This part keeps water out of a push switch in the underside of a pool robot, and lets a finger work it. One per robot, 50,000 a year.

Measure downward from the sealing face in the housing. The recess is Ø31 mm, and the robot's underside is at 10 mm. A land of Ø23.2 stands out to 1.3 mm. Against it lies a steel ring, 20 x 28 x 1 mm, and then the switch's head, Ø22, ending at 4.3 mm. The switch's nut pulls head and ring tight onto the land. The button is Ø14.5, its face is at 4.6 mm, and it travels 2.5 mm inward with about 5 N.

Water presses with 15 kPa at the deepest point and must not work the button. Expect chlorine, sun and thousands of presses.

A seal and a flexible face in one piece call for silicone, pressed in a two-plate mould. The inner lip is an undercut, but it strips off.

The lip is 1.7 mm thick and lies between steel ring and sealing face, where 1.3 mm remains. The ring bottoms on the land, so the lip is squeezed by 0.4 mm, or 24%, however hard the nut is tightened.

The face thins to 1.2 mm near its edge, where it bends. It stands 3 mm off the switch's head, more than the button's travel. A Ø10 nub inside ends 0.1 mm from the button, so the press is felt at once. A raised pad outside shows the finger where to push, yet stays inside the robot's underside.

Over the 25 mm face, 15 kPa makes about 7 N. The rim and the trapped air carry part of it. A test at depth must show that the button stays still.

The part in CadQuery (millimetres):

```python
"""Switch boot. Z points up from the pool's floor, and the housing's sealing face is at 21. The lip is drawn unsqueezed, so it reaches 0.2 past that face."""

import cadquery as cq

POD_Z = 11
BOOT_D = 31
SWITCH_SEAT_Z = 21
BOOT_LIP = 1.7
BOOT_SQUEEZE = 0.4
BOOT_NUB_D = 10
SWITCH_LAND_R, SWITCH_LAND_Z = 11.6, SWITCH_SEAT_Z - BOOT_LIP + BOOT_SQUEEZE
SHIM_D = 28
SHIM_T = 1
SWITCH_Z = SWITCH_LAND_Z - SHIM_T


def turned(*corners, arc=360):
    """A section of (radius, height) revolved about Z."""
    return cq.Workplane("XZ").polyline(corners).close().revolve(arc, (0, 0, 0), (0, 1, 0))


def make_switch_boot():
    """Stretched over the switch's head and its steel ring, the shim. The shim bottoms on the housing's land, and so squeezes the lip by a quarter and no more. The nub follows the button through its travel."""
    face, nub, seat = POD_Z + 1.5, SWITCH_Z - SWITCH_HEAD_H - 0.4, SWITCH_SEAT_Z + BOOT_SQUEEZE / 2
    room, bore, shim, lip = nub - SWITCH_TRAVEL - 0.1, SWITCH_HEAD / 2 + 1.5, SHIM_D / 2 + 0.1, SWITCH_LAND_R + 0.5
    return turned((0, face - 1.2), (5.5, face - 1.2), (6, face - 0.6), (10.6, face - 0.6), (11, face), (BOOT_D / 2 - 0.1, face), (BOOT_D / 2 - 0.2, seat - 0.4), (shim + 0.3, seat - 0.4), (shim, seat),
                  (lip, seat), (lip, seat - BOOT_LIP), (shim, seat - BOOT_LIP), (shim, SWITCH_Z - 0.1), (bore, SWITCH_Z - 1.5), (bore, room), (BOOT_NUB_D / 2 + 0.3, room), (BOOT_NUB_D / 2, nub), (0, nub))


SWITCH_HEAD = 22
SWITCH_HEAD_H = 2
SWITCH_TRAVEL = 2.5

result = make_switch_boot()
```
